We need the upright piece that carries a rear wheel's bearing on a small battery vehicle. There are two in each vehicle, 300 a year.

Measure from the axle's centre, 125 mm above the floor:
- The deck's underside is 150 above.
- A cross wall's rear face is 307 ahead; it runs down to 105 below.
- The rear wall's front face is 125 behind; it ends 30 below.
- A fork pocket under the deck fills the space from 128 ahead forwards, down to 85 above the axle.

The bearing is a flanged unit, 95 square, with four M10 bolts on a 70 mm square. It sits on the piece's outer face and passes up to 3.3 kN upward. The drive unit comes up from below with its 30 mm half shafts already fitted. Keep 15 mm off the floor. Indoor use.

The shaft can't be threaded through a closed hole, because it arrives with the drive unit. So a 40 mm slot runs from the lower edge up to the axle, 5 mm clear of the shaft on each side. Its round end is centred on the axle.

The plate is laser cut from 10 mm S235 and powder coated with the chassis. Ten millimetres gives the M10 bolts a full diameter of thread, so no nuts are needed inside. The tapped holes leave 10 mm of steel beside the slot.

The outline reaches the deck, the cross wall and the rear wall, and is welded to all three. A notch steps round the fork pocket, 0.5 mm clear of its rear side and level with its underside. The lower edge is 105 below the axle, level with the cross wall's and 20 mm off the floor. The rear lower corner slopes up to 20 below the axle, so the whole rear edge lies against the wall.

The part in FreeCAD (millimetres):

```python
"""Axle cheek."""

import math
import FreeCAD as App
import Part
from FreeCAD import Vector

TAIL_X = 128
DECK_TOP, DECK_T = 283, 8  # thickness
DECK_UNDER = DECK_TOP - DECK_T
POCKET_W, POCKET_H, POCKET_T = 160, 60, 5
REAR_POCKET_X = -218
POCKET_FLOOR = DECK_UNDER - POCKET_H
CHEEK_T = 10
CHEEK_LOW = 20
WALL_X, WALL_T = -320, 8  # cross wall
AXLE_X = -5
WHEEL_D = 250
AXLE_Z = WHEEL_D / 2
UNIT_PITCH = 70


def sin(angle):
    return math.sin(math.radians(angle))


def cos(angle):
    return math.cos(math.radians(angle))


def circle_of(r, count, start=0):
    return [(r * cos(start + k * 360 / count), r * sin(start + k * 360 / count)) for k in range(count)]


def pad(points, height):
    """A closed outline; a third number rounds that corner."""
    corners = [Vector(p[0], p[1], 0) for p in points]
    solid = Part.Face(Part.makePolygon(corners + corners[:1])).extrude(Vector(0, 0, height))
    for x, y, *r in points:
        if r and r[0]:
            middle = Vector(x, y, height / 2)
            edges = [e for e in solid.Edges if e.CenterOfMass.distanceToPoint(middle) < 0.001]
            solid = solid.makeFillet(r[0], edges)
    return solid


def holes(centres, d, depth):
    return [Part.makeCylinder(d / 2, depth, Vector(x, y, 0)) for x, y in centres]


def slot(centre, length, width, depth):
    x, y = centre
    r = width / 2
    h = length / 2 - r
    a, b = Vector(x + r, y - h, 0), Vector(x + r, y + h, 0)
    c, d = Vector(x - r, y + h, 0), Vector(x - r, y - h, 0)
    wire = Part.Wire([
        Part.LineSegment(a, b).toShape(),
        Part.Arc(b, Vector(x, y + h + r, 0), c).toShape(),
        Part.LineSegment(c, d).toShape(),
        Part.Arc(d, Vector(x, y - h - r, 0), a).toShape(),
    ])
    return Part.Face(wire).extrude(Vector(0, 0, depth))


front, rear, top = WALL_X + WALL_T - AXLE_X, TAIL_X - WALL_T - AXLE_X, DECK_UNDER - AXLE_Z
notch_x, notch_z, low = REAR_POCKET_X + POCKET_W / 2 + POCKET_T + 0.5 - AXLE_X, POCKET_FLOOR - POCKET_T - AXLE_Z, CHEEK_LOW - AXLE_Z
cheek = pad([(front, low), (60, low, 20), (rear, -20), (rear, top), (notch_x, top), (notch_x, notch_z, 5), (front, notch_z)], CHEEK_T)
cheek = cheek.cut(slot((0, -80), 200, 40, CHEEK_T))  # the half shaft comes up this slot
cheek = cheek.cut(holes(circle_of(UNIT_PITCH / 2 / cos(45), 4, 45), 10, CHEEK_T))

result = cheek
Part.show(result)
```
